To suit racks of different depth, this piece slides along a server rail's fixed member and carries the block that pegs into the rear post; its end must be settable from 610 to 915 mm behind the front post. The member is 40 mm wide, 10 mm deep and ends at 790 mm; on its outer face a spacer 14 mm wide and 1.5 mm thick lies from 438 to 561 mm, under a guide plate that reaches from 332 to 572 mm. The peg block is riveted at 15.875 mm either side of the centreline, 24 mm ahead of the post, a 12 mm wide spring foot must reach the member between 28 and 38 mm ahead of the post, and the rear end sees up to 65 N up or down within a 44.45 mm unit. We need 200,000 a year.

A long channel that straddles the member takes the vertical load on its side flanges, so I roll form it from 1.2 mm S355 and zinc plate it. The flanges stand 40.6 mm apart inside, which leaves 0.3 mm a side, and the outside is 43 mm. The web slides in the 1.5 mm gap under the guide plate.

The spacer doubles as the length stop. It is 123 mm long and the setting range is 305 mm, so the slot is 428 mm long, and 15 mm wide for an easy run. The channel reaches 502 mm ahead of the post. At the longest setting 159 mm of it is still under the guide plate and 377 mm still straddles the member.

A window 13.6 mm wide lets the spring foot through. The block's two rivet holes are countersunk on the inside, so that nothing scrapes the member. At the post the web ends, and the flanges run on 17 mm as tapered prongs.

The part in FreeCAD (millimetres):

```python
"""Rear bracket.

Y runs back from the front face of the rear post. Z runs outward from the server,
with the member's outer face at Z = 10. Up and down in the rack is X.
"""

import FreeCAD as App
import Part
from FreeCAD import Vector

HOLE_PITCH = 15.875
RIVET_HOLE = 3.1
SINK = 4.3
PLATE_T = 1.2
REAR_W, REAR_L, REAR_Z, REAR_EDGE_Z, PRONG_L = 43, 502, 10.7, 1, 17
REAR_TOP = REAR_Z + PLATE_T / 2
SLOT = (-7.5, -477, 7.5, -49)
CLIP_WINDOW = (-6.8, -38.5, 6.8, -26)
PRONG = [(0, 8.4), (PRONG_L, 4)]
BLOCK_RIVETS_AT = [(x, -24) for x in (-HOLE_PITCH, HOLE_PITCH)]


def bar(width, top, r):
    """A bar as long as the bracket, its two upper edges rounded."""
    box = Part.makeBox(
        width, REAR_L + PRONG_L, top - REAR_EDGE_Z, Vector(-width / 2, -REAR_L, REAR_EDGE_Z)
    )
    edges = [
        e for e in box.Edges if e.BoundBox.YLength > 0.1 and e.BoundBox.ZMin > top - 0.01
    ]
    return box.makeFillet(r, edges)


def block(window, z0, z1, r):
    """A window's rectangle, extruded from z0 to z1."""
    x0, y0, x1, y1 = window
    box = Part.makeBox(x1 - x0, y1 - y0, z1 - z0, Vector(x0, y0, z0))
    return box.makeFillet(r, [e for e in box.Edges if e.BoundBox.ZLength > 0.1])


bracket = bar(REAR_W, REAR_TOP, 2 * PLATE_T).cut(
    bar(REAR_W - 2 * PLATE_T, REAR_TOP - PLATE_T, PLATE_T)
)

# the web ends at the post; the flanges run on as prongs
outline = [*PRONG, (PRONG_L, REAR_TOP), (0, REAR_TOP), PRONG[0]]
profile = Part.makePolygon([Vector(-REAR_W / 2, y, z) for y, z in outline])
bracket = bracket.cut(Part.Face(profile).extrude(Vector(REAR_W, 0, 0)))

for window in (SLOT, CLIP_WINDOW):
    bracket = bracket.cut(block(window, REAR_TOP - PLATE_T, REAR_TOP, r=1))

# rivet holes, countersunk from the underside of the web
for x, y in BLOCK_RIVETS_AT:
    underside = Vector(x, y, REAR_TOP - PLATE_T)
    bracket = bracket.cut(Part.makeCylinder(RIVET_HOLE / 2, 2 * PLATE_T, underside))
    bracket = bracket.cut(Part.makeCone(SINK / 2, 0, SINK / 2, underside))

result = bracket.removeSplitter()
Part.show(result)
```
